Water enters a turbine's spiral case through this horizontal pipe, up to 0.31 m³/s from a DN300 valve. The spiral's narrow tail comes round and ends against the pipe's side.

Datum O: the point on the pipe's axis nearest the shaft, 438 mm from it. Distances x run from O toward the valve.

- Inlet flange: 312.9 mm bore, joint face at x = 545 mm.
- First spiral section: 312.7 mm outside at O, turned 9.4° toward the shaft.
- Two rings round the guide vanes meet the pipe's shaft side from O to about x = 75 mm above and 95 mm below: one top face 48 mm above the axis, one underside 59.8 mm below.
- The tail covers that side from about x = 60 to 350 mm.
- Gauge and drain sockets with 50 mm feet: top and bottom, x = 252 mm.
- Support rib: below, x = 71 mm, carrying part of the set's weight.
- Proof pressure 1.5 bar; 100 a year.

The pipe must match the spiral's first section, 312.7 mm outside. Standard 12 inch pipe measures 323.85 mm and would stand 5.6 mm proud all round, so I roll it from 6.35 mm S235 plate. That leaves a 300 mm bore to suit the valve. At 1.5 bar the closed round near the valve sees 0.15 × 150 / 6.35 = 3.5 MPa. The stretch that divides off the tail has water on both sides, so the same pull, 0.15 × 150 = 22.5 N/mm, tries to straighten it. The tail is about 155 mm high there, and over that height the wall bows 21 mm. Taken as hinged at the tail's welds, it sees 6 × 22.5 × 21 / 6.35² = 70 MPa. Even twice that, at its free edge by the slot, stays below S235's yield point of 235 MPa.

The valve end stops at x = 540 mm, 5 mm behind the joint face, which leaves a corner for the inner weld. The other end is mitred to share the 9.4° turn with its neighbour.

On the shaft side a slot lets water through to the vanes. It's as high as the two rings measure over their outer faces, and runs back to x = 140 mm. Beyond that the wall stays whole and divides the tail from the incoming water.

Mitre and slot are plasma cut in the flat. After rolling, the pipe is closed by a seam along the shaft side, and the sockets' 50.2 mm holes are bored.

The part in FreeCAD (millimetres):

```python
"""Inlet pipe. The origin is on its axis at the valve end, 540 mm from O, and X runs away from the valve: x = 540 - X."""

import math
import FreeCAD as App
import Part
from FreeCAD import Vector

PLATE_6 = 6.35
PLATE_19 = 19.05
PLATE_32 = 31.75
WELD_GAP = 0.1
CASE_Z = 328
INLET_R = 150 + PLATE_6
INLET_Y = 438
SEAM = (13, 433, 153)  # wrap angle, radius to the section's middle, outside radius of the section
FLANGE_X = 531
PIPE_END_X = FLANGE_X + 9
TONGUE_X = 140
SOCKET_X = 252
SOCKET_FOOT_D = 50
RING_TOP = 376
VANE_HEIGHT = 57
VANE_TOP = RING_TOP - PLATE_32
VANE_Z = VANE_TOP - VANE_HEIGHT
RING_BOTTOM = VANE_Z - PLATE_19
OVERRUN = 45  # of a cone past its seams, before the mitres are cut


def mitre():
    """Origin and normal of the plane of the seam, facing downstream.
    Neighbours touch one sphere at their seam, so they meet in a flat mitre."""
    wrap, reach, r = SEAM
    wrap = math.radians(wrap)
    run = Vector(reach * math.sin(wrap), reach * math.cos(wrap) - INLET_Y, 0)
    taper = math.asin((INLET_R - r) / run.Length)
    way = Vector(1, 0, 0) + run * (1 / (run.Length * math.cos(taper)))
    return Vector(PIPE_END_X, 0, 0) + way * (INLET_R * math.tan(taper) / way.dot(way)), way


def mouth(x):
    """The opening toward the vanes: both lips are cut square and stand on the stay rings with their inner edge."""
    r = INLET_R - PLATE_6
    points = [Vector(x, 0, 0)]
    for h in (RING_TOP - CASE_Z, RING_BOTTOM - CASE_Z):
        points.append(Vector(x, -3 * math.sqrt(r * r - h * h), 3 * h))
    return Part.Face(Part.makePolygon(points + points[:1]))


# Frame of the pipe: X downstream, Y outward
length = PIPE_END_X
end = length + OVERRUN
wall = Part.makePolygon([
    Vector(0, INLET_R - PLATE_6, 0),
    Vector(end, INLET_R - PLATE_6, 0),
    Vector(end, INLET_R, 0),
    Vector(0, INLET_R, 0),
    Vector(0, INLET_R - PLATE_6, 0),
])
pipe = Part.Face(wall).revolve(Vector(0, 0, 0), Vector(1, 0, 0), 360)
pipe = pipe.cut(mouth(length - TONGUE_X).extrude(Vector(TONGUE_X + OVERRUN, 0, 0)))

origin, way = mitre()
beyond = Part.makeBox(400, 400, 100, Vector(-200, -200, 0))
beyond.Placement = App.Placement(origin, App.Rotation(Vector(0, 0, 1), way))
pipe = pipe.cut(beyond)

for side in (1, -1):
    pipe = pipe.cut(Part.makeCylinder(SOCKET_FOOT_D + 2 * WELD_GAP - (SOCKET_FOOT_D + 2 * WELD_GAP) / 2, 20,
                                      Vector(length - SOCKET_X, 0, side * (INLET_R + 1)), Vector(0, 0, -side)))

result = pipe
Part.show(result)
```
